- Catches toast that drops off the rear of a conveyor and sends it forward onto a tray below.
- Datum: y from the toaster's front, z from the counter; walls 94 mm either side of the centre plane.
- The belt turns round an axis at y 304.7, z 270, and reaches back to y 330.
- Back panel: inner face y 416, lower edge z 240. Toast must not slip out beneath it.
- The tray's rear edge hangs at y 375, z 137; toast must land ahead of it.
- Each wall has two fixed pins, 4 mm in diameter, at y/z 383.6/157.2 and 401.6/186.1.
- Slices are up to 150 mm wide. Dry toast may have a friction of 0.6.
- Staff lift the part out by hand for washing, or to let toast leave at the rear.
- Quantity: 3,000 a year.

Friction sets the slope. At 58° the tangent is 1.6, far above 0.6, so toast cannot rest on the chute. Its lower edge is at y 356, 19 mm ahead of the tray's rear edge.

The upper end curves through 24° at a 100 mm radius and becomes nearly upright. It ends about 5 mm above the lower edge of the back panel and just in front of it, which closes the way out.

The part is 1 mm stainless 304, laser cut and folded, and can be washed. Side flanges 18 mm deep turn down, away from the toast. Each has two slots, 4.5 mm wide and open at the flange's edge, that drop over the pins. The chute's own weight holds it, and it lifts off square to its slope without tools. It clears each wall by 0.5 mm.

The part in FreeCAD (millimetres):

```python
"""Chute. Turns the toast toward the front; it lifts off its pins for washing, and for delivery at the back."""

from math import cos, radians, sin

import FreeCAD as App
import Part
from FreeCAD import Vector

T, R = 1, 1.5
B = R + T  # from a square corner to the start of its bend
FLANGE = 20
MOUTH = 94
CHUTE_FOOT, CHUTE_SLOPE, CHUTE_FLAT, CHUTE_R, CHUTE_ARC = (356, 132), 58, 80, 100, 24
PIN_D = 4
CHUTE_SLOTS = (36, 70)
CHUTE_PIN_DEPTH = 10

CHUTE = App.Placement(Vector(0, *CHUTE_FOOT), App.Rotation(Vector(1, 0, 0), CHUTE_SLOPE))


def on_arc(radius, angle, beyond=0):
    """A point of the upper bend's section, or one so far beyond it along the tangent."""
    a = radians(angle)
    return Vector(
        0,
        CHUTE_FLAT + radius * sin(a) + beyond * cos(a),
        CHUTE_R + T - radius * cos(a) + beyond * sin(a),
    )


x, first, last = MOUTH - B - 0.5, CHUTE_SLOTS[0] - 8, CHUTE_FLAT - 2

# The sheet lies on XY, its foot at the origin, until it is set on its slope
bottom, top = Vector(0, CHUTE_FLAT, 0), Vector(0, CHUTE_FLAT, T)
outer, inner = on_arc(CHUTE_R + T, CHUTE_ARC), on_arc(CHUTE_R, CHUTE_ARC)
section = Part.Wire([
    Part.makePolygon([top, Vector(0, 0, T), Vector(0, 0, 0), bottom]),
    Part.Arc(bottom, on_arc(CHUTE_R + T, CHUTE_ARC / 2), outer).toShape(),
    Part.makePolygon([
        outer,
        on_arc(CHUTE_R + T, CHUTE_ARC, 6),
        on_arc(CHUTE_R, CHUTE_ARC, 6),
        inner,
    ]),
    Part.Arc(inner, on_arc(CHUTE_R, CHUTE_ARC / 2), top).toShape(),
])
sheet = Part.Face(section).translated(Vector(-x, 0, 0)).extrude(Vector(2 * x, 0, 0))

# Side flanges, bent down; their length counts from the outer corner
lower = T - (FLANGE - 2)
k = sin(radians(45))
section = Part.Wire([
    Part.makePolygon([Vector(x, first, 0), Vector(x, first, T)]),
    Part.Arc(
        Vector(x, first, T),
        Vector(x + B * k, first, -R + B * k),
        Vector(x + B, first, -R),
    ).toShape(),
    Part.makePolygon([
        Vector(x + B, first, -R),
        Vector(x + B, first, lower),
        Vector(x + R, first, lower),
        Vector(x + R, first, -R),
    ]),
    Part.Arc(
        Vector(x + R, first, -R),
        Vector(x + R * k, first, -R + R * k),
        Vector(x, first, 0),
    ).toShape(),
])
flange = Part.Face(section).extrude(Vector(0, last - first, 0))

# Slots for the pins, open at the flanges' lower edges
reach = MOUTH + 2 * T
r = (PIN_D + 0.5) / 2
z = -CHUTE_PIN_DEPTH - 0.25
slots = []
for y in CHUTE_SLOTS:
    left, right = Vector(-reach, y - r, z), Vector(-reach, y + r, z)
    section = Part.Wire([
        Part.Arc(left, Vector(-reach, y, z + r), right).toShape(),
        Part.makePolygon([
            right,
            Vector(-reach, y + r, lower - 1),
            Vector(-reach, y - r, lower - 1),
            left,
        ]),
    ])
    slots.append(Part.Face(section).extrude(Vector(2 * reach, 0, 0)))

chute = sheet.multiFuse([flange, flange.mirror(Vector(0, 0, 0), Vector(1, 0, 0))])
chute = chute.cut(slots).removeSplitter()

chute.Placement = CHUTE
result = chute
Part.show(result)
```
